Inside a servo motor's aluminium housing, one piece must hold the rear bearing and the resolver and stop the stator. Datum: the housing's shoulder, distances forward, angles counter-clockwise seen from the rear; the seat is 58 H7, loaded from the front.

- Stator's end at 26; from there its end plate, 55 across, and end turns reach back to 19. Resin fills the space round its end turns, against a 33 mm mandrel, and must key to this piece.
- Bearing 10 x 26 x 8, from 12 to 20, free to slide; behind it a spring 2 high, 55 N.
- Resolver 37 across, front face at 8, its clamping step level with 0, turned by hand when set. Three clamps, 8.6 across, on a 43 circle from 45°, M3.
- Board spacers: three M3, 45 circle from 90°. Earth post: M4, radius 22.3, 0°.
- Sleeves, 3 mm: radius 23.5 at 240, 270, 300°; 24.5 at 75°. Ducts, 2 mm: radius 27.2 at 60, 90°.

Radial load 57 N; -20 to 120 °C. 600 yearly.

The housing is aluminium, so the shield is too: its shrink fit then neither loosens nor tightens with heat. It is turned from 6061, with rim, skirt and bearing seat in one chucking.

The rim is 58.06 for the 58 seat. Squeezing it closes the bores inside, so the bearing seat is cut to 26.04 and the resolver's recess to 37.03; bearing and resolver must still move. An O-ring groove in the bearing seat keeps the loose ring from creeping.

A skirt with a 1.2 mm wall reaches forward to the stator. Its two 4 mm notches pass the ducts and give the resin its key. They end at the 16 mm rim: run on through it, they would leave 1 mm open on each side of a duct, where resin would run out to the rear. Through the rim each duct has a close 2.05 hole instead, with 0.8 mm of wall outside it, and so is pushed in from the rear before the resin is poured. The 33 mm boss round the bearing meets the mandrel, so resin stays out of the seat.

Four 3.05 holes fit the sleeves closely. Under each clamp a relief 0.5 deep makes it bear on the resolver's step and on an outer heel. All threads are blind, so resin cannot reach them.

The model, in build123d:

```python
"""Rear shield. z runs rearward from the motor's flange face; the housing's shoulder, the brief's 0, lies at z = 121."""

from functools import cache
from math import cos, radians, sin, tan
from build123d import *

FRAME = 70
EDGE, LEAD_IN = 0.3, 0.5
PITCH = {3: 0.5, 4: 0.7, 5: 0.8}
DRILL_PAST = 2  # drilled depth beyond a blind thread
SMALL_THREAD_L = 8
STATOR_D, SHIELD_END, SHIELD_SHRINK = 58, 121, 0.06
ORING_GROOVE_W = 2.15
LAMINATIONS = 52
LAMINATION_T = 0.5
STACK_START = 69
STACK_L = LAMINATIONS * LAMINATION_T
STACK_END = STACK_START + STACK_L
TAIL_OUT = 23.5
PHASE_ANGLES = (240, 270, 300)
POTTING_REAR = 10
THERMISTOR_R, THERMISTOR_ANGLE = 24.5, 75  # where the thermistors' common lead leaves
SHIELD_FACE, SKIRT_D, SKIRT_BORE_D, BOSS_D, BOSS_Z = STACK_END + POTTING_REAR, 57.7, 55.3, 33, 100
REAR_BEARING = (10, 26, 8)
REAR_BEARING_Z, WAVE_SPRING_H, SHIELD_HOLE_D = 101, 2, 20
REAR_BEARING_END = REAR_BEARING_Z + REAR_BEARING[2]
REAR_SEAT_D = REAR_BEARING[1] + 0.04  # E6: once the shield is shrunk in, the ring still slides at -20 C
CREEP_GROOVE_D, CREEP_GROOVE_Z = 28.5, 104  # an O-ring keeps the ring from creeping when the seat is hot
RESOLVER_D = 37
RESOLVER_Z = 113
RESOLVER_RECESS_D = RESOLVER_D + 0.03  # the shield's shrink fit closes it, and the resolver must still turn by hand
CLAMP_PCD, CLAMP_ANGLE = 43, 45
HEEL_R, CLAMP_RELIEF_W, CLAMP_RELIEF_L, CLAMP_RELIEF_DEPTH = 24.5, 8, 12, 0.5  # each clamp bridges a relief, from the resolver to its heel
DUCT_R = 27.2
DUCT_ANGLES = (60, 90)
DUCT_NOTCH_W, SHIELD_NOTCH_W = 2.1, 4
SLEEVE_HOLE_D = 3.05
DUCT_HOLE_D = 2.05  # close round the duct, so that no resin runs out through the rim
STANDOFF_PCD = 45
STANDOFF_ANGLE = 90
INNER_EARTH = (22.3, 0)


def level(z):
    return Plane.XY.offset(z)


def polar(radius, angle, aside=0):
    a = radians(angle)
    return radius * cos(a) - aside * sin(a), radius * sin(a) + aside * cos(a)


def circle_of(pcd, count, start=0):
    return [polar(pcd / 2, start + 360 * k / count) for k in range(count)]


CLAMPS = circle_of(CLAMP_PCD, 3, CLAMP_ANGLE)
STANDOFFS = circle_of(STANDOFF_PCD, 3, STANDOFF_ANGLE)
DUCTS = [polar(DUCT_R, angle) for angle in DUCT_ANGLES]
PHASE_LEADS, THERMISTOR_LEAD = [polar(TAIL_OUT, angle) for angle in PHASE_ANGLES], polar(THERMISTOR_R, THERMISTOR_ANGLE)


def broken(corners):
    """(diameter, z) points; a third number chamfers that corner."""
    points = []
    for k, (d, z, *edge) in enumerate(corners):
        if not edge:
            points.append((d, z))
            continue
        for other in (corners[k - 1], corners[(k + 1) % len(corners)]):
            way = Vector((other[0] - d) / 2, other[1] - z).normalized() * edge[0]
            points.append((d + 2 * way.X, z + way.Y))
    return points


def half_section(corners):
    """The sketch of a turned piece."""
    with BuildSketch(Plane.XZ) as section:
        with BuildLine():
            Polyline([(d / 2, z) for d, z in broken(corners)], close=True)
        make_face()
    return section.sketch


def groove(d, floor_d, z, width):
    return [(d, z), (floor_d, z), (floor_d, z + width), (d, z + width)]


def drill_point(d):
    return d / 2 / tan(radians(70))


def tapped_holes(size, places, z, length, way):
    """Blind threads from the face at z; way is 1 rearward, -1 forward."""
    core, bottom = size - PITCH[size], z + way * (length + DRILL_PAST)
    with BuildPart() as hole:
        revolve(half_section([(0, z), (size, z), (size, z + way * length), (core, z + way * length),
                              (core, bottom), (0, bottom + way * drill_point(core))]), Axis.Z)
    return [Pos(*place) * hole.part for place in places]


def notches(radius, angles, width):
    """Slots that are open outward, with their round ends centred at radius."""
    with BuildSketch() as slots:
        for angle in angles:
            with PolarLocations(radius + FRAME / 8, 1, angle):
                SlotCenterToCenter(FRAME / 4, width)
    return slots.sketch


SHIELD_D, SPRING_FLOOR = STATOR_D + SHIELD_SHRINK, REAR_BEARING_END + WAVE_SPRING_H
SHIELD_NOTCH_R = DUCT_R + (SHIELD_NOTCH_W - DUCT_NOTCH_W) / 2


@cache
def make_rear_shield():
    """Shut in between the housing's shoulder and the stator, which stops on its skirt. It is the floor of the potting,
    and so keeps dust from the motor's front out of the wiring space behind it; the rotor and its bearing draw out forward"""
    with BuildPart() as shield:
        revolve(half_section([
            (REAR_SEAT_D, BOSS_Z, LEAD_IN), *groove(REAR_SEAT_D, CREEP_GROOVE_D, CREEP_GROOVE_Z, ORING_GROOVE_W),
            (REAR_SEAT_D, SPRING_FLOOR), (SHIELD_HOLE_D, SPRING_FLOOR), (SHIELD_HOLE_D, RESOLVER_Z), (RESOLVER_RECESS_D, RESOLVER_Z),
            (RESOLVER_RECESS_D, SHIELD_END, EDGE), (SHIELD_D, SHIELD_END, EDGE), (SHIELD_D, SHIELD_FACE + LEAD_IN), (SKIRT_D, SHIELD_FACE),
            (SKIRT_D, STACK_END), (SKIRT_BORE_D, STACK_END, EDGE), (SKIRT_BORE_D, SHIELD_FACE), (BOSS_D, SHIELD_FACE), (BOSS_D, BOSS_Z)]), Axis.Z)
        with BuildSketch(level(STACK_END)):
            add(notches(SHIELD_NOTCH_R, DUCT_ANGLES, SHIELD_NOTCH_W))
        extrude(amount=SHIELD_FACE - STACK_END, mode=Mode.SUBTRACT)  # through the skirt only
        with BuildSketch(level(STACK_END)):
            with Locations(*PHASE_LEADS, THERMISTOR_LEAD):
                Circle(SLEEVE_HOLE_D / 2)
            with Locations(*DUCTS):
                Circle(DUCT_HOLE_D / 2)
        extrude(amount=SHIELD_END - STACK_END, mode=Mode.SUBTRACT)
        with BuildSketch(level(SHIELD_END)):
            with PolarLocations(HEEL_R - CLAMP_RELIEF_W / 2, len(CLAMPS), CLAMP_ANGLE):
                SlotOverall(CLAMP_RELIEF_L, CLAMP_RELIEF_W, rotation=90)
        extrude(amount=-CLAMP_RELIEF_DEPTH, mode=Mode.SUBTRACT)
        add(tapped_holes(3, CLAMPS + STANDOFFS, SHIELD_END, SMALL_THREAD_L, -1), mode=Mode.SUBTRACT)
        add(tapped_holes(4, [INNER_EARTH], SHIELD_END, SMALL_THREAD_L, -1), mode=Mode.SUBTRACT)
    return shield.part


result = make_rear_shield()
```
